This plate closes the end of a robot's connection box and brings in its cables and air. Datum: the middle of the box's mouth, with y toward the box's lid.

The cast box is 218 × 156 mm outside with 20 mm corners. Its six M6 threads lie at x ±96 / y ±65 and at x 0 / y ±68; a gasket goes between.

Through the plate come:
- two cable glands with M50 × 1.5 necks 22 mm long, 69 mm across their corners at the plate and 79 mm farther out, each with a locknut 6 mm thick and 65 mm across corners;
- two air unions with M16 × 1.5 threads 12 mm long, 25 mm across corners.

Inside, a connector shelf lies at y −29 and ends 27 mm from the plate. Both cables and the air supply must arrive on its lid side; the other union only lets air out. Each gland weighs 1.3 kg and carries a stiff conduit. Inside pressure is 0.3 bar, with solvent vapour outside. We build 300 a year.

The plate has to seal, carry two heavy glands and hold the unions' threads. I laser-cut it from 5052 sheet, which resists the booth's damp, then drill it, tap the union holes and paint it.

A thickness of 10 mm gives the M16 × 1.5 threads more than six turns. It also leaves room on the gland necks: 10 + 6 mm of locknut is 16 of their 22. The pressure pushes with 0.03 × 218 × 156 = 1,020 N, or 170 N on each of six screws.

The outline follows the box. The glands sit at x ±60, y 22, in clear holes of 50.5 mm, so their cables enter 51 mm above the shelf. The supply union stands between them at x 0, y 22, with about 13 mm between hexagon corners for a spanner. The exhaust union goes to x 0, y −28. It faces the shelf's edge, which does no harm to an open outlet.

The part in build123d (millimetres):

```python
"""Entry plate."""

import math
from typing import NamedTuple
from build123d import *

class Screws(NamedTuple):
    """A set of screws: thread, length, what they clamp, where they stand on their face, and their washer (diameter, thickness, hole)."""
    m: int
    length: int
    grip: float
    spots: list
    kind: str = "ISO4762"
    washer: tuple = ()

    @property
    def web(self):  # what they clamp without the washer
        return self.grip - self.washer[1] if self.washer else self.grip

    @property
    def sink(self):  # diameter of the counterbore
        return self.washer[0] + 2 if self.washer else SINK[self.m]

    @property
    def thread(self):  # depth of the tapped thread
        return math.ceil(self.length - self.grip + 2 * PITCH[self.m])

    @property
    def drill(self):  # depth of the tap drill
        return math.ceil(self.thread + 2 * PITCH[self.m])


def grid(xs, ys):
    return [(x, y) for x in xs for y in ys]


PITCH = {3: 0.5, 4: 0.7, 5: 0.8, 6: 1, 8: 1.25, 10: 1.5, 12: 1.75, 16: 2}
CLEAR = {3: 3.4, 4: 4.5, 5: 5.5, 6: 6.6, 8: 9, 10: 11, 16: 18}
SINK = {3: 6.5, 4: 8, 5: 10, 6: 11, 8: 15, 10: 18, 16: 32}
GASKET = 0.8
SERRATED_M6 = (11, 0.7, 6.4)
BOX_W = 218
BOX_H = 156
BOX_R = 20
ENTRY_T = 10
ENTRY_SCREWS = Screws(6, 20, ENTRY_T + GASKET + SERRATED_M6[1], grid((-96, 96), (-65, 65)) + grid((0,), (-68, 68)), washer=SERRATED_M6)
GLANDS = grid((-60, 60), (22,))
GLAND_THREAD = 50
UNIONS = grid((0,), (-28, 22))
UNION_THREAD = 16
CUT = Mode.SUBTRACT


def outline(circles, inset=0):
    """A face of arcs and tangents, counterclockwise round circles (x, y, r); a negative r is a hollow."""
    circles = [(Vector(x, y), r - inset) for x, y, r in circles]
    lines = []
    for (a, ra), (b, rb) in zip(circles, circles[1:] + circles[:1]):
        out = (b - a).normalized().rotate(Axis.Z, -math.degrees(math.acos((ra - rb) / (b - a).length)))
        lines.append(Edge.make_line(a + out * ra, b + out * rb))
    arcs = [Edge.make_tangent_arc(a @ 1, a % 1, b @ 0) for a, b in zip(lines, lines[1:] + lines[:1])]
    return Face(Wire([edge for pair in zip(lines, arcs) for edge in pair]))


def oblong(w, h, r, x=0, y=0):
    return outline([(x + u * (w / 2 - r), y + v * (h / 2 - r), r) for u, v in ((1, -1), (1, 1), (-1, 1), (-1, -1))])


def flat(face, thickness, *holes, window=None):
    """A piece cut from sheet; holes are (diameter, places)."""
    with BuildPart() as sheet:
        with BuildSketch():
            add(face)
            if window:
                add(window, mode=CUT)
            for d, spots in holes:
                with Locations(*spots):
                    Circle(d / 2, mode=CUT)
        extrude(amount=thickness)
    return sheet.part


def box_rim(inset=0):
    return oblong(BOX_W - 2 * inset, BOX_H - 2 * inset, BOX_R - inset)


def holes(screws):
    return CLEAR[screws.m], screws.spots


result = flat(box_rim(), ENTRY_T, holes(ENTRY_SCREWS), (GLAND_THREAD + 0.5, GLANDS), (UNION_THREAD, UNIONS))
```
